A mulching head is raised by two steel arms, and each arm swings on a fixed trunnion. I want a replaceable bearing between them.

Interfaces, from the arm's outer face: the arm is 15 mm thick and bored 88 mm. The trunnion's journal is 79.96 mm. The plate that holds the trunnion faces the arm at 3.5 mm, and the two must not rub when the head is pushed sideways. A grease passage comes down through the arm from above and enters the bore 7.5 mm inside the outer face.

The arm swings through 45°, slowly and often, with up to 24 kN across the more heavily loaded journal from the two lift cylinders. Dust, water and long idle spells are normal. Two per machine, so 300 a year.

Slow swinging under load, with dirt and irregular greasing, suits phosphor bronze. The pressure is 24 kN / (80 × 15 mm) = 20 MPa, acceptable for a greased bronze bush that only swings slowly.

It is turned from bronze tube. The tube must be as wide as the flange, so at least about half of it goes into chips, but solid bar would lose over 80%. The outside is 88.09 mm, a press fit in the arm. Pressing closes the bore by about 0.08 mm, so it is turned to 80.3 mm and ends at 80.22 mm, which leaves 0.26 mm on the journal.

A flange 3 mm thick and 98 mm across lies on the arm's outer face. It takes the side thrust and leaves 0.5 mm of play in the 3.5 mm gap, so steel never rubs on steel. It also sets the depth when the bush is pressed in from outside.

A 4 mm hole, 7.5 mm behind the flange, meets the grease passage; the bush goes in with that hole up.

The part in CadQuery (millimetres):

```python
"""Arm bush."""

import cadquery as cq

LEAD_IN = 0.5
GREASE_HOLE = 4
ARM_T = 15
ARM_BOSS_R = 58
ARM_BUSH_D = 88
ARM_BUSH_FLANGE = 3
TRUNNION_D = 80


def make_arm_bush():
    """Pressed into the arm from outside, with its grease hole up; its flange takes the side thrust. Pressing closes its bore by 0.08."""
    bore, outside = TRUNNION_D + 0.3, ARM_BUSH_D + 0.09
    bush = (
        cq.Workplane("XZ")
        .polyline([
            (bore / 2, -ARM_T + LEAD_IN),
            (bore / 2 + LEAD_IN, -ARM_T),
            (outside / 2 - LEAD_IN, -ARM_T),
            (outside / 2, -ARM_T + LEAD_IN),
            (outside / 2, 0),
            (98 / 2, 0),
            (98 / 2, ARM_BUSH_FLANGE),
            (bore / 2 + LEAD_IN, ARM_BUSH_FLANGE),
            (bore / 2, ARM_BUSH_FLANGE - LEAD_IN),
        ])
        .close()
        .revolve(360, (0, 0, 0), (0, 1, 0))
    )
    grease_hole = (
        cq.Workplane("XZ", origin=(0, 0, -ARM_T / 2))
        .circle(GREASE_HOLE / 2)
        .extrude(-ARM_BOSS_R)
    )
    return bush.cut(grease_hole)


result = make_arm_bush()
```
